Air leaves a robot vacuum's fan through a moulded duct. A piece in the duct should soften the fan's noise and catch stray fluff without choking the flow.

- Duct section, from its lower left corner: 65 mm wide and 8.5 high; over the left 26 mm it is 18.5 high.
- Its side walls lean in by 1° from bottom to top.
- Free length along the duct: 10 mm.
- The piece is put in from the open underside before a base plate closes the duct, and must stay in place for life.
- Air has already passed a fine filter; the fan gives 1,500 Pa in all.
- Temperature up to 50 °C.
- 300,000 a year, placed by hand.

Open foam does one of the two jobs: fluff stays in the cells. The fine filter sits upstream, so this layer can be thin. At 3 mm a coarse grade, with 20 to 30 pores per inch, takes little of the fan's pressure, and it covers the whole section, 65 × 8.5 + 26 × 10 = 812 mm².

It doesn't soften the fan's noise. Even dense acoustic foam, with a flow resistivity of 10,000 Pa·s/m², sets only 10,000 × 0.003 = 30 Pa·s/m against the air's own 415, which takes off 20 log (1 + 30 / (2 × 415)) = 0.3 dB: too little to hear. The duct also needs a lining along the flow, set back so that the section stays free. Foam 10 mm thick absorbs about half the sound at 2 kHz; over 65 mm of the duct's girth and 50 mm of its length it takes off about 1.5 × 0.5 × 65 / 812 × 50 = 3 dB. The 10 mm free here has room for a fifth of that, 0.6 dB. Dense foam that filled the 10 mm would take off only 20 log (1 + 100 / (2 × 415)) = 1 dB, and resist the flow over three times as much as 3 mm of it. So the need for less noise isn't met, and no piece within this brief can meet it. The lead engineer has to choose before the duct is made: room for 50 mm of lining, or a fan that is quiet enough without it.

It is one stepped piece, cut from sheet on a steel-rule die. A die costs little beside a mould, and the step means it can't go in the wrong way up.

The outline has the duct's width at the bottom. Because the walls lean in, the foam is squeezed by up to 0.3 mm a side at the top and seals itself there. Glue along the edge holds it for good. The lean gives the foot no squeeze: at the duct's own height, a piece cut 0.5 mm short would leave a slot of 65 × 0.5 = 33 mm² over the base plate, 4% of the section. So the outline reaches 1 mm lower than the duct, for the plate to press on, and a piece cut that short is still squeezed by 0.5 mm. Corners are rounded by 0.6 mm, which a bent steel rule can form.

The model, in CadQuery, is of this layer alone, without a lining:

```python
"""Exhaust foam, drawn flat: X across the duct, Y up from its floor, Z along it. The duct's lower left corner is at x = -61, y = 0."""

import cadquery as cq

Z_SEAM = 47.5
DUCT_T = 2
Z_HOOD = 60
EXHAUST_X = (-61, -35, 4)
Z_EXHAUST = 70
FOOT = 1  # reaches below the duct's floor, for the base plate to press on

Z_DUCT = Z_SEAM + DUCT_T

(left, step, right), low, tall = EXHAUST_X, Z_HOOD - DUCT_T - Z_DUCT, Z_EXHAUST - DUCT_T - Z_DUCT

result = (
    cq.Workplane("XY")
    .polyline([(left, -FOOT), (right, -FOOT), (right, low), (step, low), (step, tall), (left, tall)])
    .close()
    .extrude(3)
    .edges("|Z")
    .fillet(0.6)
)
```
